A metal drawer slides into a slot in an electronics chassis. Along both long edges of the slot, drawer and chassis must touch electrically so that the gap does not leak radio noise.

- Gap between the drawer's flat edge and the slot: 1.3 to 1.9 mm, depending on how the drawer lies.
- Contact at least every 5 mm.
- Flat room on the drawer: 138.6 mm along the lower edge and 141.2 mm along the upper, each between bends of 2.4 mm outside radius; 18 mm in the sliding direction. No holes may be made there.
- The drawer goes in by hand and comes out again, so the part must neither snag nor add more than a few newtons.
- Two are used per drawer, 8,000 a year, indoors.

A gap that varies by 0.6 mm calls for a soft spring with a long stroke. The strip is phosphor bronze, 0.05 mm thick, tin-plated, from a progressive die. Adhesive tape under a 4 mm base holds it, so the drawer needs no holes.

Its 44 fingers stand at 3.175 mm pitch with 0.5 mm between them, 139.2 mm in all. On the lower edge each end runs 0.3 mm onto the bend, which has fallen away by only 0.3² / (2 × 2.4) = 0.02 mm there, so the tape still holds. Each folds back over the base, arches to 2.7 mm and rests its toe on the drawer. In the gap it is pressed by 0.8 to 1.4 mm, or 30 to 52%. I estimate about 300 MPa near half height, still to be tested.

The tight fold goes into the slot first and the free toe trails, so no open end can catch. On the way out the toe leads, but its end stands only 0.5 mm off the drawer when free, and by my estimate about 0.9 mm when the finger is pressed to 1.3 mm, so it passes under the slot's edge. The fold's inside radius is 0.1 mm, two thicknesses, so that the strip bends without cracking.

CAD program (FreeCAD, mm):

```python
"""Finger strip. Taped base along x; each finger folds back over it, arches, and rests its toe on the drawer.
The tight fold leads into the slot, and the toes trail."""

import math

import FreeCAD as App
import Part
from FreeCAD import Vector

STRIP_T = 0.05
STRIP_BASE = 4
FINGERS, FINGER_PITCH, FINGER_GAP = 44, 3.175, 0.5
STRIP_L = FINGERS * FINGER_PITCH - FINGER_GAP
FINGER_PATH = [(0.5, 90, 0.1), (0.1, 66, 0.1), (4.4, 48, 6), (5.02, -48, 1)]
FINGER_ROOT, FINGER_TOE = 0.65, 0.8
FINGER_W = FINGER_PITCH - FINGER_GAP


def step(y, z, length, heading):
    """The point at a distance from (y, z) along a heading."""
    return y + length * math.cos(heading), z + length * math.sin(heading)


# Centreline of a finger: (y, z, heading) at the ends of each leg and the middle of each arc
y, z, heading = FINGER_ROOT, STRIP_T / 2, math.pi
stations = [(y, z, heading)]
for straight, angle, radius in FINGER_PATH:
    y, z = step(y, z, straight, heading)
    stations.append((y, z, heading))
    turn = -math.radians(angle)
    for part in (turn / 2, turn):
        chord = 2 * (radius + STRIP_T / 2) * math.sin(abs(part) / 2)
        stations.append((*step(y, z, chord, heading + part / 2), heading + part))
    y, z, heading = stations[-1]
stations.append((*step(y, z, FINGER_TOE, heading), heading))

# Outline: out along one face of the sheet, back along the other
left = [Vector(-FINGER_W / 2, *step(y, z, STRIP_T / 2, h + math.pi / 2)) for y, z, h in stations]
right = [Vector(-FINGER_W / 2, *step(y, z, STRIP_T / 2, h - math.pi / 2)) for y, z, h in stations]
edges = []
last = right[0]
for side in (left, right[::-1]):
    edges.append(Part.LineSegment(last, side[0]).toShape())
    last = side[0]
    for start, middle, end in zip(side[1::3], side[2::3], side[3::3]):
        edges.append(Part.LineSegment(last, start).toShape())
        edges.append(Part.Arc(start, middle, end).toShape())
        last = end
    edges.append(Part.LineSegment(last, side[-1]).toShape())
    last = side[-1]
finger = Part.Face(Part.Wire(edges)).extrude(Vector(FINGER_W, 0, 0))

fingers = [
    finger.translated(Vector((i - (FINGERS - 1) / 2) * FINGER_PITCH, 0, 0))
    for i in range(FINGERS)
]

strip = Part.makeBox(STRIP_L, STRIP_BASE, STRIP_T, Vector(-STRIP_L / 2, FINGER_ROOT, 0))
strip = strip.multiFuse(fingers).removeSplitter()

result = strip
Part.show(result)
```
